This is the fixed half of a prosthetic wrist that bends 40° either way and locks; heights are from the bending axis, with the hand above. It stands on a coupling face at -20 mm, which has a 10 mm pilot and four M3 threads at ±5.5 mm along the axis and ±9.5 mm across it, inside a ring of 38 mm bore, and carries a rocker 20 mm wide and of 12 mm radius on two 5 mm stub axles. A lock bar 8 mm wide and 10 mm tall crosses below the rocker, its underside at -14.5 mm, and must slide 2.5 mm down on two 3 mm pins at ±14.2 mm against two 3.6 mm springs at ±7.8 mm; it brings in 3.4 kN sideways, the hand's flat plate at +6 mm must be stopped just past 40°, and 200 are needed a year.

The lock's side load decides the shape. Two ears, each 6.9 mm thick, flank the rocker with 0.1 mm of play a side. A window of 8.1 x 12.5 mm through both guides the bar and ends its travel at top and bottom. Each ear takes 1.7 kN on about 8 x 5.4 mm of the bar's tall end, 40 MPa, which 7075 aluminium bears; hard anodising protects the sliding faces.

Slot, axle bores and base must line up, so it is milled from one piece. The base is a 35 mm disc, 3 mm thick, with a 10 mm bore for pilot and wires, countersunk M3 holes, and seats for springs and guide pins.

The ears' shoulders are cut at the angle that the hand plate has at 43°. The plate lands flat on them, and is still 0.23 mm clear in the last locked position.

The model, in FreeCAD:

```python
"""Wrist yoke. The hand plate lands on the shoulders of its ears 3 degrees past the last notch, at which it is still 0.23 mm or more clear of them."""

import math
import FreeCAD as App
import Part
from FreeCAD import Vector

PIVOT_D = 3
TIGHT = -0.01
SINK = 2.24  # a countersunk head, in thread diameters
SIDE_PLAY = 0.05
LEAD_IN = 0.3
PLATE_BOTTOM = 6
BEND_STOP = 43
STOP_LAND = 1.2
ROCKER_W = 20
WRIST_AXLE_D = 5
YOKE_D, YOKE_W, YOKE_BOTTOM, YOKE_FLOOR, YOKE_BORE, YOKE_EAR_W, YOKE_EAR_R = 35, 34, -20, -17, 10, 17, 5.5
YOKE_SCREWS = [(x, y) for x in (-5.5, 5.5) for y in (-9.5, 9.5)]
LOCK_W = 8
LOCK_H = 10
LOCK_CORNER = 1
LOCK_TRAVEL = 2.5
LOCK_PLAY = 0.1
GUIDE_PIN_X = 14.2
LOCK_SPRING_X = 7.8
LOCK_SPRING_SEAT = 4


def lead_in(d, mouth, inward):
    """Chamfers a bore where a pin, bush or pilot enters; inward points from the mouth into it."""
    return Part.makeCone(d / 2 + LEAD_IN, d / 2 - 0.1, LEAD_IN + 0.1, mouth, inward)


def pin_hole(d, width):
    hole = Part.makeCylinder(d / 2, 60, Vector(-30, 0, 0), Vector(1, 0, 0))
    return [hole] + [lead_in(d, Vector(way * width / 2, 0, 0), Vector(-way, 0, 0)) for way in (1, -1)]


def sunk_hole(thread_d, x, y, z):
    r, head_r = thread_d / 2 + 0.1, SINK * thread_d / 2
    down = Vector(0, 0, -1)
    hole = Part.makeCylinder(r, 10, Vector(x, y, z + 1), down)
    head = Part.makeCone(head_r, r, head_r - r, Vector(x, y, z), down)
    return [hole, head]


def round_bar(d, z0, z1, at=(0, 0)):
    return Part.makeCylinder(d / 2, z1 - z0, Vector(*at, z0))


YOKE_GAP, LOCK_Z = ROCKER_W + 4 * SIDE_PLAY, YOKE_FLOOR + LOCK_TRAVEL

shoulder = [(y, (PLATE_BOTTOM - y * math.sin(math.radians(BEND_STOP))) / math.cos(math.radians(BEND_STOP))) for y in (YOKE_EAR_W / 2, YOKE_EAR_W / 2 - STOP_LAND)]

# The ear's flanks run from the shoulders tangentially into its round top
y, z = shoulder[-1]
tangent = math.atan2(z, y) + math.acos(YOKE_EAR_R / math.hypot(y, z))
flank = [(YOKE_EAR_W / 2, YOKE_BOTTOM), *shoulder, (YOKE_EAR_R * math.cos(tangent), YOKE_EAR_R * math.sin(tangent))]
right = [Vector(-YOKE_W / 2, y, z) for y, z in flank]
left = [Vector(-YOKE_W / 2, -y, z) for y, z in flank]
sides = Part.makePolygon(left[::-1] + right)
top = Part.Arc(right[-1], Vector(-YOKE_W / 2, 0, YOKE_EAR_R), left[-1]).toShape()
yoke = Part.Face(Part.Wire(sides.Edges + [top])).extrude(Vector(YOKE_W, 0, 0))

slot_w, slot_top = LOCK_W + LOCK_PLAY, LOCK_Z + LOCK_H
slot = Part.makeBox(YOKE_W + 2, slot_w, slot_top - YOKE_FLOOR, Vector(-YOKE_W / 2 - 1, -slot_w / 2, YOKE_FLOOR))
slot = slot.makeFillet(LOCK_CORNER + LOCK_PLAY / 2, [e for e in slot.Edges if e.BoundBox.XLength > YOKE_W])
gap = Part.makeBox(YOKE_GAP, 20, 50, Vector(-YOKE_GAP / 2, -10, -25))

yoke = yoke.cut(slot).cut(gap)
yoke = yoke.common(round_bar(YOKE_D, YOKE_BOTTOM, 10))
yoke = yoke.fuse(round_bar(YOKE_D, YOKE_BOTTOM, YOKE_FLOOR)).removeSplitter()

up = Vector(0, 0, 1)
holes = [round_bar(YOKE_BORE, YOKE_BOTTOM, YOKE_FLOOR), lead_in(YOKE_BORE, Vector(0, 0, YOKE_BOTTOM), up)]
for way in (1, -1):
    holes.append(round_bar(LOCK_SPRING_SEAT, YOKE_BOTTOM, YOKE_FLOOR, (way * LOCK_SPRING_X, 0)))
    holes.append(round_bar(PIVOT_D + TIGHT, YOKE_BOTTOM, 0, (way * GUIDE_PIN_X, 0)))
    holes.append(lead_in(PIVOT_D, Vector(way * GUIDE_PIN_X, 0, YOKE_BOTTOM), up))
holes += pin_hole(WRIST_AXLE_D + TIGHT, YOKE_W)
for at in YOKE_SCREWS:
    holes += sunk_hole(3, *at, YOKE_FLOOR)
for hole in holes:
    yoke = yoke.cut(hole)

result = yoke.removeSplitter()
Part.show(result)
```
